This is the pressing screw of a hand-cranked wheatgrass juicer. It takes grass from a bowl above, crushes it and drives it to an outlet.

Datum: z = 0 at the thrust face, outlet toward -z, crank toward +z.
- Barrel bore: radius 21.86 at z = 0, 10.35 at z = -134, then a short cone to 7.5 at z = -139. Lengthwise grooves keep pulp from turning.
- Feed opening above: z = 0 to -51 along the top of the bore.
- Outlet screw, 10 across, centred at z = -148.
- Bush: bore 16, z = 0 to 43.2, thrust flange 28 across. It is pressed 0.1 tight into the barrel's cover. Its centre may lie 0.05 off the barrel's.
- Crank hub: 16 mm socket from z = 44 to 58.5, with a 5 mm cross pin at z = 51. It goes on and off by hand and drives both ways.
- Turned clockwise seen from the crank; 7 N·m; 1,000 N of thrust toward +z.
- Wet, acidic food; rinsed daily.
- 20,000 a year.

Clockwise cranking must push pulp away from the user, so the flight is left-handed. The core narrows from 20 to 13 mm and the lead from 27 to about 12 mm. With the tapering bore, annulus times lead drops from about 30 ml a turn at the collar to 2.6 at the last full crest.

I cast it in 304 by lost wax. The flanks slope 26° so that the flight leaves the die, and 2 mm root radii rinse clean. The journal is turned and the crests are then ground true to it, 2.5 mm wide and 0.6 mm clear of the bore.

The journal is 15.84 mm. Pressing the bush in closes its 16 mm bore by about 0.1 mm, to 15.9, where a 15.94 mm journal would bind. The 0.06 mm of play that is left lets the last full crest move 0.03 + 0.06 x 132 / 43.2 + 0.05 = 0.26 mm, so it stays off the barrel. In a bore that closes only to 15.95 mm it moves 0.055 + 0.11 x 132 / 43.2 + 0.05 = 0.44 mm, still less than its 0.6 mm of clearance. The crank's 16 mm socket slides on with 0.16 mm of play. A 4 mm collar takes the thrust.

For the crank's pin, the journal's end has a slot 5.2 mm wide and 10 mm deep. Notches at z = 51, turned 18° from it, hook over the pin under forward drive. The slot's walls drive it backward.

The model, in CadQuery:

```python
"""Auger."""

import math
import cadquery as cq

CONE_X = -115
REAR_X = 33.5
CONE_D = 27.5
REAR_D = 53
BARREL_WALL = 4
REGISTER_L = 2.5
STOP_X = REAR_X - REGISTER_L  # the spigot bottoms here, metal on metal, which holds the cover square
GASKET_GAP = 3.2
COVER_X = REAR_X + GASKET_GAP
COVER_L = 32
SPIGOT_L = COVER_X - STOP_X
PILOT_L = 2.5
FRONT_L = SPIGOT_L + PILOT_L
BUSH_BORE = 16  # before the bush is pressed in
BUSH_TIGHT = 0.1  # its press fit in the cover, which closes the bore by about as much
BUSH_PROUD = 0.5
BUSH_FLANGE_T = 2.5
AUGER_X = COVER_X - FRONT_L - BUSH_FLANGE_T
AUGER_L, COLLAR_T, CORE_D, TIP_D, TIP_L = 137, 4, (20, 13), 10, 5
FLIGHT_PLAY, CREST_W, FLANK, ROOT_R = 0.6, 2.5, 26, 2
LEAD, TURNS = (27, 10), 8  # left hand, at the start and after all the turns, which end past the tip
JOURNAL_D, END_FLOAT = BUSH_BORE - BUSH_TIGHT - 0.06, 0.8
NOTCH_W, NOTCH_DEPTH, TWIST = 5.2, 7, 18  # twist lock: the crank's pin enters a slot, and cranking turns it so many degrees into a hooked notch
SLOT_DEPTH = 10
CRANK_X = COVER_X + COVER_L + BUSH_PROUD + END_FLOAT
CRANK_PIN_Z = 7
JOURNAL_L = CRANK_X + CRANK_PIN_Z + NOTCH_DEPTH - AUGER_X


def barrel_r(x):
    return (CONE_D + (REAR_D - CONE_D) * (x - CONE_X) / (REAR_X - CONE_X)) / 2


def bore_r(x):
    return barrel_r(x) - BARREL_WALL


def crest_r(z):
    return bore_r(AUGER_X + z) - FLIGHT_PLAY


def core_r(z):
    return (CORE_D[0] + (CORE_D[0] - CORE_D[1]) * z / AUGER_L) / 2


def flight_z(turn):
    return CREST_W - LEAD[0] * turn + (LEAD[0] - LEAD[1]) * turn ** 2 / (2 * TURNS)


def flight_section(turn):
    """A trapezoid with rounded roots; it stands on a foot sunk in the core, and reaches 1 past the crest."""
    z = flight_z(turn)
    root, top = core_r(z) - 0.2, crest_r(z) + 1
    flank = math.radians(FLANK)
    root_w, top_w = (CREST_W / 2 + (crest_r(z) - r) * math.tan(flank) for r in (root, top))
    foot_w = root_w + ROOT_R

    # the root fillets run from the foot to the flank
    tangent = ROOT_R * math.tan((math.pi / 2 - flank) / 2)
    arc_w = root_w + tangent
    flank_r, flank_w = root + tangent * math.cos(flank), root_w - tangent * math.sin(flank)

    angle = 2 * math.pi * turn
    plane = cq.Plane(
        origin=(0, 0, 0),
        xDir=(-math.sin(angle), math.cos(angle), 0),
        normal=(math.cos(angle), math.sin(angle), 0),
    )
    return (
        cq.Workplane(plane)
        .moveTo(root - 1, z - foot_w)
        .lineTo(root, z - foot_w)
        .lineTo(root, z - arc_w)
        .tangentArcPoint((flank_r, z - flank_w), relative=False)
        .lineTo(top, z - top_w)
        .lineTo(top, z + top_w)
        .lineTo(flank_r, z + flank_w)
        .tangentArcPoint((root, z + arc_w), relative=False)
        .lineTo(root, z + foot_w)
        .lineTo(root - 1, z + foot_w)
        .close()
        .val()
    )


def flight_turn(first):
    """One turn of the left-hand flight, whose lead shortens evenly toward the tip."""
    return cq.Solid.makeLoft([flight_section(first + step / 16) for step in range(17)])


def revolved(points):
    return cq.Workplane("XZ").polyline(points).close().revolve(360, (0, 0, 0), (0, 1, 0))


def auger_blank():
    """Core, collar, flight and journal."""
    tip_z = TIP_L - AUGER_L
    core = revolved([
        (0, -AUGER_L - LEAD[1]),
        (core_r(-AUGER_L - LEAD[1]), -AUGER_L - LEAD[1]),
        (core_r(-COLLAR_T), -COLLAR_T),
        (REAR_D / 2, -COLLAR_T),
        (REAR_D / 2, LEAD[0]),
        (0, LEAD[0]),
    ])
    flight = cq.Workplane("XY").newObject([flight_turn(first) for first in range(TURNS)])
    envelope = revolved([
        (0, -AUGER_L),
        (TIP_D / 2, -AUGER_L),
        (crest_r(tip_z), tip_z),
        (crest_r(0), 0),
        (0, 0),
    ])
    journal = (
        cq.Workplane("XY")
        .circle(JOURNAL_D / 2)
        .extrude(JOURNAL_L)
        .faces(">Z")
        .edges()
        .chamfer(0.5)
    )
    return core.union(flight).intersect(envelope).union(journal)


notch = (
    cq.Workplane("YZ", origin=(0, 0, JOURNAL_L - NOTCH_DEPTH))
    .circle(NOTCH_W / 2)
    .extrude(JOURNAL_D, both=True)
)
slot = (
    cq.Workplane("XY")
    .box(2 * JOURNAL_D, NOTCH_W, 2 * SLOT_DEPTH)
    .rotate((0, 0, 0), (0, 0, 1), TWIST)
    .translate((0, 0, JOURNAL_L))
)

result = auger_blank().cut(notch).cut(slot)
```
